The finger guard of a 40 mm fan has two concentric rings of 1 mm wire, with centreline radii of 15 and 8.2 mm. They need something to carry them from the fan's screws. Design that carrier; two identical ones, turned by 180°, make a guard.

Datum is the fan's axis. Each carrier uses the two screws on its own side, at (16, 16) and (16, −16) mm. The screws are 4 mm thick with 6.2 mm heads, and clamp it on flat pads of 8 mm diameter. The rings lie directly behind it and must touch it wherever they cross. The fan's hub, 23 mm across, doesn't need covering.

It should block little air, bear the push of a finger, and not rust in warm indoor air. With two in each product, we need 600,000 a year.

Wire blocks the least air, and the same 1 mm size as the rings suits cross-wire welding. The leg is mild steel, bent as a V, welded to the rings and then chrome plated, so that the welds are covered too.

Each arm runs along the diagonal from the axis to a screw. Its straight part lies between 4 and 18.1 mm from the axis, so it crosses both rings at right angles and touches them in one plane. The two arms meet in a bend of 4 mm radius in front of the hub.

At the screw the wire kinks by 60° and turns back through 270°, all at 2.6 mm radius. The kink puts the eye's centre exactly on the diagonal, at the screw. The eye is 4.2 mm inside, 0.2 more than the screw, and 6.2 outside, so the head covers the whole wire.

CAD program (OpenSCAD, mm):

```openscad
// Guard leg.

$fn = 96;

FAN_HOLES = 32;
WIRE = 1;
EYE_R = 2.6;
VEE_R = 4;
KINK = 60;
EYE = 270;
LEG_STRAIGHT = FAN_HOLES / sqrt(2) - VEE_R - 2 * EYE_R * sin(KINK);

eps = 0.01;
lap = eps / EYE_R * 180 / PI;  // eps as an angle on the eye radius

// Wire bent about the origin, counterclockwise from the angle start.
module bend(radius, start, turn) {
    rotate([0, 0, start])
        rotate_extrude(angle = turn)
            translate([radius, 0])
                circle(d = WIRE);
}

// Straight, kink and eye, leaving the end of the vee along +x.
module arm() {
    translate([-eps, 0, 0])
        rotate([0, 90, 0])
            cylinder(d = WIRE, h = LEG_STRAIGHT + 2 * eps);

    translate([LEG_STRAIGHT, EYE_R, 0])
        bend(EYE_R, -90, KINK + lap);

    translate([LEG_STRAIGHT + 2 * EYE_R * sin(KINK),
               EYE_R - 2 * EYE_R * cos(KINK), 0])
        bend(EYE_R, KINK + 90 - EYE, EYE);
}

module leg() {
    union() {
        // Vee, with its tip towards the origin
        translate([VEE_R * sqrt(2), 0, 0])
            bend(VEE_R, 135, 90);

        for (side = [0, 1])
            mirror([0, side, 0])
                translate([VEE_R / sqrt(2), VEE_R / sqrt(2), 0])
                    rotate([0, 0, 45])
                        arm();
    }
}

leg();
```
